- Job: hold a drone's motor housing on the end of its arm, together with a saddle on that housing. This part is the upper half of the clamp.
- Origin: where the rotor's axis meets the arm's. The arm lies along -x.
- Arm: a lacquered carbon tube, 35 mm across, ending at x = -44. Its end opens into the housing below z = -0.5; above that it must be covered against spray.
- Saddle: supports the tube from below as far as x = -88. Its upper face is at z = -0.5. It has M3 threads at x = -79 and -55, y = ±23.5.
- Motor: a cylinder of 40 mm radius about the rotor's axis, standing beside the tube's end. It must not be touched.
- Load: 117 N of lift at the origin, and vibration.
- Outdoors, wet, with farm chemicals. 12,000 a year.

Lift at the origin tries to tip the saddle about the tube's end. The far pair of screws then holds 117 x 44 / 35 = 147 N, which is little for two M3. Lasting grip matters more, so the clamp must close on the tube and not on itself. The cap's joint face is at z = 0.5, which leaves 1 mm to the saddle.

A380 is die-cast at this volume, and the metal doesn't creep under the screws as a plastic would. Bare, it would corrode in farm chemicals, so the casting is powder-coated but for the tube's seat, where the tube's lacquer keeps the carbon off the metal. The shell is 42 mm outside, 3.5 mm thick over the tube. Flanges join the screw lugs, whose seats are at z = 7.5. A band over each pair of screws, 1.5 mm proud of the shell, carries their pull across it.

At the motor's end the seat stops at a wall 2.6 mm thick. It covers the tube's mouth from z = 0.5 up and follows the motor's curve, 0.35 mm away from it at the joint face and 1.1 mm at the top. Below z = 0.5 the 1 mm joint alone would let spray in on both sides of the mouth, between the tube's end and the motor. It is filled there with neutral-cure silicone, which gives off no acid to attack the aluminium. The silicone goes in once the screws are tight and before the motor is set on the housing. It runs from x = -47, 3 mm back along the tube, to the cap's end, and is wiped flush there so that it doesn't touch the motor. Whoever takes the cap off has to cut it and fill the joint anew. The gap along the motor has to stay, and water that runs down it leaves by the drain in the housing's floor. The ends are drafted, and the tube's seat opens downward onto the core.

The part in OpenSCAD (millimetres):

```openscad
// Clamp cap.

$fn = 192;

SHUT_OFF = 3;
M3_CLEAR = 3.4;
OUTER_TUBE = 35;
POD_D = 80;
POD_TOP = -0.5;
POD_WALL = 2.6;
CLAMP_D = 42;
CLAMP_END = -88;
CLAMP_SCREWS = [-79, -55];
CLAMP_Y = 23.5;
CLAMP_BOSS = 8;
CLAMP_SEAT = 7.5;
CLAMP_FLANGE = 3.2;
HOOD_GAP = 0.3;

CLAMP_HOLES = [for (x = CLAMP_SCREWS, side = [1, -1]) [x, side * CLAMP_Y]];
face = -POD_TOP;  // the joint face
eps = 0.1;

// A block from corner a to corner b, its four sides moved inward by so much at the top.
module stepped(a, b, z0, z1, by) {
    polyhedron(
        points = [
            [a.x, a.y, z0], [b.x, a.y, z0], [b.x, b.y, z0], [a.x, b.y, z0],
            [a.x + by, a.y + by, z1], [b.x - by, a.y + by, z1],
            [b.x - by, b.y - by, z1], [a.x + by, b.y - by, z1]
        ],
        faces = [
            [0, 1, 2, 3], [4, 5, 1, 0], [7, 6, 5, 4],
            [5, 6, 2, 1], [6, 7, 3, 2], [7, 4, 0, 3]
        ]
    );
}

// A round bar along the tube's axis.
module rod(x0, x1, d) {
    translate([x0, 0, 0])
        rotate([0, 90, 0])
            cylinder(h = x1 - x0, d = d);
}

// The room between the joint face and the two drafted ends.
module clamp_limits() {
    stepped([CLAMP_END, -30], [-POD_D / 2 + 6, 30], face, face + 25, 25 * tan(SHUT_OFF));
}

// Half of the tube clamp with its flanges and lugs.
module clamp_shell() {
    y = CLAMP_Y + CLAMP_BOSS / 2 - 1;
    lug = CLAMP_SEAT - face;
    band_top = CLAMP_D / 2 + 2;

    intersection() {
        rod(CLAMP_END - 1, 0, CLAMP_D);
        clamp_limits();
    }
    stepped([CLAMP_SCREWS[0], -y], [CLAMP_SCREWS[1], y], face, face + CLAMP_FLANGE, 0.2);
    for (at = CLAMP_HOLES)
        translate([at.x, at.y, face])
            cylinder(h = lug, r1 = CLAMP_BOSS / 2, r2 = CLAMP_BOSS / 2 - lug * tan(2));

    // a band over each pair of screws
    for (x = CLAMP_SCREWS)
        intersection() {
            rod(x - 3, x + 3, CLAMP_D + 3);
            stepped([x - 2, 4 - CLAMP_Y], [x + 2, CLAMP_Y - 4],
                    CLAMP_SEAT, band_top, (band_top - CLAMP_SEAT) * tan(2));
        }
}

// The pod's drafted round, grown by a gap.
module hood(gap) {
    h = CLAMP_D + 1;
    r = POD_D / 2 + gap;
    translate([0, 0, -1])
        cylinder(h = h, r1 = r, r2 = r + h * tan(2));
}

module clamp_cap_casting() {
    difference() {
        clamp_shell();
        hood(HOOD_GAP);
        difference() {
            rod(CLAMP_END - eps, 0, OUTER_TUBE);
            hood(HOOD_GAP + POD_WALL);
        }
    }
}

// Powder-coated but for the tube's seat. Once it is screwed down, silicone fills the joint on both sides of the tube's mouth.
difference() {
    clamp_cap_casting();
    for (at = CLAMP_HOLES)
        translate([at.x, at.y, face - eps])
            cylinder(h = CLAMP_SEAT - face + 2 * eps, d = M3_CLEAR);
}
```
